An instrument's connectors must face down through a window in its base. 300 panels a year. Datum: the window's middle, on the base's upper face.

- Base 10 mm thick, window 125 x 70; M4 threads at (±54.5, ±40).
- Two 25-pole D-subs, mounted from behind, at (24.5, 4) and (24.5, 22); jack screws 47.04 apart.
- Round receptacle at (-32.5, -10): collar 32, M3 on a 29 square.
- Two M14 tube unions at (-24.5, 21.5) and (-46, 21.5).
- Supply terminal at (39, -13): tails at ±4, M3 screws from below at ±12.5.
- Earth terminal at (5, -13): tails at 0 and ±9.5, M3 screws from above at ±4.75. It hangs 19.3 below the panel.
- Nothing may show below the base; the panel's top stays under z 15.
- Close the window against dust. Plugs are pushed and pulled by hand.

The earth terminal decides the depth. It hangs 19.3 mm, the base gives 10, so the panel must stand at least 9.3 mm above the base. I put its lower face at 12 mm, which leaves 2.7 mm to the underside.

That makes an inverted tray of 1.2 mm sheet. Two long flanges lie on the base and take the M4 screws; the long walls rise from them to the panel, and the ends fold down to 0.2 mm above the base. The walls close the corners except for the bends' small reliefs, and they stiffen the panel against plugging. The sheet alone would let dust in: each corner has two openings about 2 mm wide, and under each end runs a slit 0.2 mm high and 67 mm long. I therefore close them with a 4 mm bead of polyurethane sealant, along both ends and up each corner from the flange to the panel, smoothed level with the panel's top. It is laid from above as soon as the pan is screwed down, while both ends are still free to reach. Whoever takes the pan off later has to cut the bead and lay a new one.

With this many cut edges I choose 304, which needs passivating but no plating. The supply terminal is screwed from below, so it gets two clinch nuts, and in stainless sheet these must be the hardened grade. All other connectors bring their own threads or nuts and need plain openings.

The model, in FreeCAD:

```python
"""Connector pan. Origin in the middle of the base's window, on the base."""

import math
import FreeCAD as App
import Part
from FreeCAD import Vector

SIDES = (1, -1)
CORNERS = ((1, 1), (-1, 1), (-1, -1), (1, -1))


def span(size, middle=0):
    return middle - size / 2, middle + size / 2


def four(width, length, u=0, v=0):
    return [(u + a * width / 2, v + b * length / 2) for a, b in CORNERS]


def shifted(points, u, v):
    return [(a + u, b + v) for a, b in points]


CLEAR = {2: 2.4, 2.5: 2.9, 3: 3.4, 4: 4.5, 5: 5.5, 6: 6.6}
CLINCH = {3: (4.2, 6.3, 1.5), 4: (5.4, 7.9, 2)}  # shank, body, height
SKIN = 1.2
GAP = 0.2
PAN_AT = (-27.5, 97.5)
PAN_WINDOW = (125, 70)
PAN_DEPTH = 12
PAN_W, PAN_FLANGES, PAN_TOE, DSUB_CUTOUT = 67, 89, 2, (42, 11.4)
PAN_SCREWS = four(109, 80, *PAN_AT)
DSUB_PLUG_AT, DSUB_SOCKET_AT, DSUB_PITCH = (-3, 101.5), (-3, 119.5), 47.04  # IEC 60807, shell size B
JACK_POSTS = [(x + s * DSUB_PITCH / 2, y) for x, y in (DSUB_PLUG_AT, DSUB_SOCKET_AT) for s in SIDES]
ROUND_AT = (-60, 87.5)
ROUND_PITCH = 29
ROUND_COLLAR_D = 32
VACUUM_AT = (-52, 119)
AIR_AT = (-73.5, 119)
BULKHEAD_D = 14
SUPPLY_AT = (11.5, 84.5)
SUPPLY_POLES = (-4, 4)
SUPPLY_MOUNTS = (-12.5, 12.5)
EARTH_AT = (-22.5, 84.5)
EARTH_POLES = (-9.5, 0, 9.5)
EARTH_MOUNTS = (-4.75, 4.75)


def block(x, y, z):
    return Part.makeBox(abs(x[1] - x[0]), abs(y[1] - y[0]), abs(z[1] - z[0]), Vector(min(x), min(y), min(z)))


def bore(points, z, d, depth):
    """The cutters of upright holes that start at z."""
    return [Part.makeCylinder(d / 2, depth, Vector(x, y, z)) for x, y in points]


def folded(points, t, along):
    """A sheet whose middle runs through points, extruded along a vector; every bend is square and has an inside radius of t."""
    normal = Vector(along).normalize()
    ways = [(b - a).normalize() for a, b in zip(points, points[1:])]
    back = 1.5 * t
    edges = []
    ends = []
    for side in SIDES:
        offs = [normal.cross(w) * (side * t / 2) for w in ways]
        here = start = points[0] + offs[0]
        for corner, a, b, off_a, off_b in zip(points[1:], ways, ways[1:], offs, offs[1:]):
            bend = corner - a * back + off_a
            edges.append(Part.LineSegment(here, bend).toShape())
            here = corner + b * back + off_b
            centre = corner + (b - a) * back
            middle = centre + (a - b).normalize() * (bend - centre).Length
            edges.append(Part.Arc(bend, middle, here).toShape())
        finish = points[-1] + offs[-1]
        edges.append(Part.LineSegment(here, finish).toShape())
        ends.append((start, finish))
    for a, b in zip(*ends):
        edges.append(Part.LineSegment(a, b).toShape())
    return Part.Face(Part.Wire(Part.sortEdges(edges)[0])).extrude(along)


def along_x(at, offsets):
    return [(at[0] + x, at[1]) for x in offsets]


def d_shape(length, width, x, y, limits):
    """A prism with the outline of a D-sub shell: its flanks lean 10 degrees."""
    low, high = limits
    lean = width * math.tan(math.radians(10))
    corners = [(-length / 2, -width / 2), (length / 2, -width / 2), (length / 2 - lean, width / 2), (lean - length / 2, width / 2)]
    points = [Vector(u, v, low) for u, v in shifted(corners, x, y)]
    prism = Part.Face(Part.makePolygon(points + points[:1])).extrude(Vector(0, 0, high - low))
    upright = [e for e in prism.Edges if e.BoundBox.ZLength > (high - low) / 2]
    return prism.makeFillet(width / 4, upright)


def here(points):
    return shifted(points, -PAN_AT[0], -PAN_AT[1])


wall, floor, end, half = (PAN_W + SKIN) / 2, PAN_DEPTH + SKIN / 2, PAN_WINDOW[0] / 2, PAN_WINDOW[0] / 2 - 2 * SKIN
hat = [(PAN_FLANGES / 2, SKIN / 2), (wall, SKIN / 2), (wall, floor)]
hat += [(-y, z) for y, z in reversed(hat)]
pan = folded([Vector(-half, y, z) for y, z in hat], SKIN, Vector(2 * half, 0, 0))
toes = [e for e in pan.Edges if abs(e.CenterOfMass.y) > PAN_FLANGES / 2 - 0.01 and e.Length < 2 * SKIN]
pan = pan.makeChamfer(PAN_TOE, toes)

walls = []
low, high = span(PAN_W - 3 * SKIN)
for s in SIDES:
    section = [Vector(s * half, low, floor), Vector(s * end, low, floor), Vector(s * end, low, GAP)]
    walls.append(folded(section, SKIN, Vector(0, high - low, 0)))
    # the walls close the corners, all but the bends' reliefs; a bead of sealant closes these and the gap under the ends
    walls.append(block(span(SKIN, s * end), span(PAN_W - 2 * GAP), (GAP, PAN_DEPTH - 2 * SKIN)))
    walls.append(block(span(2 * end + SKIN), span(SKIN, s * wall), (2.5 * SKIN, PAN_DEPTH - 2 * SKIN)))
pan = pan.multiFuse(walls).removeSplitter()

holes = [d_shape(*DSUB_CUTOUT, x, y, span(SKIN, floor)) for x, y in here([DSUB_PLUG_AT, DSUB_SOCKET_AT])]
for points, d in (
    ([ROUND_AT], ROUND_COLLAR_D + 0.6),
    ([VACUUM_AT, AIR_AT], BULKHEAD_D + 0.4),
    (JACK_POSTS + four(ROUND_PITCH, ROUND_PITCH, *ROUND_AT) + along_x(EARTH_AT, EARTH_MOUNTS), CLEAR[3]),
    (along_x(SUPPLY_AT, SUPPLY_POLES) + along_x(EARTH_AT, EARTH_POLES), 3.4),
    (along_x(SUPPLY_AT, SUPPLY_MOUNTS), CLINCH[3][0]),
):
    holes += bore(here(points), PAN_DEPTH, d, SKIN)
holes += bore(here(PAN_SCREWS), 0, CLEAR[4], SKIN)

result = pan.cut(holes).removeSplitter()
Part.show(result)
```
